Each stern plane of a model submarine turns on a 16 mm stainless stock, ground to 15.95, that sticks out of a fixed housing. Something must keep plane and stock from sliding inward, since the stock's gear would lose its mesh.

Measured outward from the housing's flat top:
- the plane has a shoulder at 16, at the bottom of a 22 mm socket about 4 deep; its own bore beyond is 16;
- in the housing's top lies a shaft seal, in a recess that opens to 27 across;
- a stop pin in the plane sweeps round outside a 33.6 circle and dips into the housing.

The plane swings ±35° many times an hour, wet with fresh water and ungreased. The gear's thrust, its own weight and 2 bar of water on the stock press it inward with about 260 N at most. Inward play at the plane's shoulder should be about 0.1; outward, the gear meets the housing's inner bush after another 0.2. We need four a year.

With 16 mm between the faces and 0.1 of play wanted, the collar is 15.9 high. It rubs on aluminium in plain water, so it is acetal, turned in one go.

The two ends need different widths. At the housing it has to rest outside the seal's 27 mm recess but inside the pin's 33.6 circle, so the foot is 32 across and 3 thick. That leaves a ring of about 230 mm²: 260 N makes 1.1 MPa. Above the foot it narrows to 21.6, to enter the plane's 22 mm socket with 0.2 a side. Inside its chamfers this end bears on the plane with only about 106 mm², so 260 N makes 2.4 MPa there, which acetal still bears easily at so slow a swing.

The bore is a plain 16, which is 0.05 easy on the ground stock. The collar is free to turn with the plane or stay behind, so it needs no fixing; it is trapped as soon as the plane is pinned on.

CAD program (FreeCAD, mm):

```python
"""Thrust collar."""

import FreeCAD as App
import Part
from FreeCAD import Vector

STOCK_D = 16
HOUSING_TOP = 124
COLLAR_Z = 140


def outline(*corners):
    """The half section of a round piece through corners (diameter, z), each with its chamfer if it has one."""
    spots, points = [Vector(corner[0] / 2, 0, corner[1]) for corner in corners], []
    for k, (corner, spot) in enumerate(zip(corners, spots)):
        neighbours = (spots[k - 1], spots[(k + 1) % len(spots)])
        points += [spot + (other - spot).normalize() * corner[2] for other in neighbours] if len(corner) > 2 else [spot]
    return Part.Face(Part.makePolygon(points + points[:1]))


bore, base_d, base_t, d, height = STOCK_D, 32, 3, 21.6, COLLAR_Z - HOUSING_TOP - 0.1
section = outline((bore, 0, 0.5), (base_d, 0), (base_d, base_t, 1), (d, base_t), (d, height, 0.5), (bore, height, 0.5))
collar = section.revolve(Vector(0, 0, 0), Vector(0, 0, 1), 360)

result = collar
Part.show(result)
```
